- Padding between a stroke patient's forearm and a hard plastic cuff, in a worn arm support.
- Cuff: an open trough, 76 mm long, with a round bottom of 42 mm inside radius and straight sides.
- Side walls end 26 mm above the trough's axis on the outer side and 15 mm on the side toward the body. For the strap, the outer wall runs on 18 mm past the trough, toward the wrist.
- Forearms up to 65 mm thick, laid in from above and held by a strap. The strap's webbing, 1.5 mm thick, comes in through a slot in the outer wall and runs up between that wall and the liner.
- Load: 17 N of forearm weight, for a whole session. The skin may have poor feeling, so no hard edge may touch it.
- It is glued in.
- Ten a year.

The cuff's edges are the danger here, more than its bottom, so the liner overhangs the trough all round. It is 120 mm long against 76, and its sides rise to 28 and 27 mm, past both walls. It reaches 19 mm past the trough at the elbow and 25 mm at the wrist, where the outer wall's extension sets its length. With only 11 mm there, the last 7 mm of the extension would be bare. That hard edge would lie only 5 mm behind the foam's face, and flesh pressed sideways could reach it. At 25 mm the liner ends 7 mm past the extension and covers its corner too. The liner's own corners are rounded at 17 mm, so they don't dig in.

Foam 5 mm thick leaves a channel 74 mm wide, which takes a 65 mm forearm with room for the strap to settle it. Where the strap runs behind it, the foam gives by the webbing's 1.5 mm. The trough backs only 76 mm of the foam's length: spread over 65 × 76 mm, 17 N is about 3.4 kPa.

The blank is cut from flat foam sheet and shaped warm over a form. It then lies in the trough without springing up at the sides, and the glue only has to hold it in place. The form is simple enough for ten a year.

The model, in FreeCAD:

```python
"""Forearm liner."""

import FreeCAD as App
import Part
from FreeCAD import Vector

FORE_CUFF_T = 4
LINER_T = 5
FORE_CUFF_R = 46
FORE_CUFF_LENGTH = 76


def trough(r, left, right, z):
    """The path round a cuff from the top of its -x wall to that of its +x wall; the inside is to the left."""
    return [
        Part.LineSegment(Vector(-r, left, z), Vector(-r, 0, z)).toShape(),
        Part.Arc(Vector(-r, 0, z), Vector(0, -r, z), Vector(r, 0, z)).toShape(),
        Part.LineSegment(Vector(r, 0, z), Vector(r, right, z)).toShape(),
    ]


r = FORE_CUFF_R
left = 28
right = 27
inner = FORE_CUFF_T
outer = FORE_CUFF_T + LINER_T
elbow_end = -(FORE_CUFF_LENGTH + 30) / 2  # z runs toward the wrist: the trough lies from -34 to 42, and its outer wall's extension ends at 60
width = FORE_CUFF_LENGTH + 44  # to 7 past that extension
corner = 17

one = trough(r - inner, left, right, elbow_end)
other = trough(r - outer, left, right, elbow_end)
right_top = Part.LineSegment(Vector(r - inner, right, elbow_end), Vector(r - outer, right, elbow_end)).toShape()
left_top = Part.LineSegment(Vector(-(r - outer), left, elbow_end), Vector(-(r - inner), left, elbow_end)).toShape()
profile = Part.Face(Part.Wire(one + [right_top] + other[::-1] + [left_top]))
part = profile.extrude(Vector(0, 0, width))

corners = [
    e for e in part.Edges
    if e.BoundBox.ZLength < 0.01
    and abs(e.CenterOfMass.y - (right if e.CenterOfMass.x > 0 else left)) < 0.01
]
result = part.makeFillet(corner, corners)
Part.show(result)
```
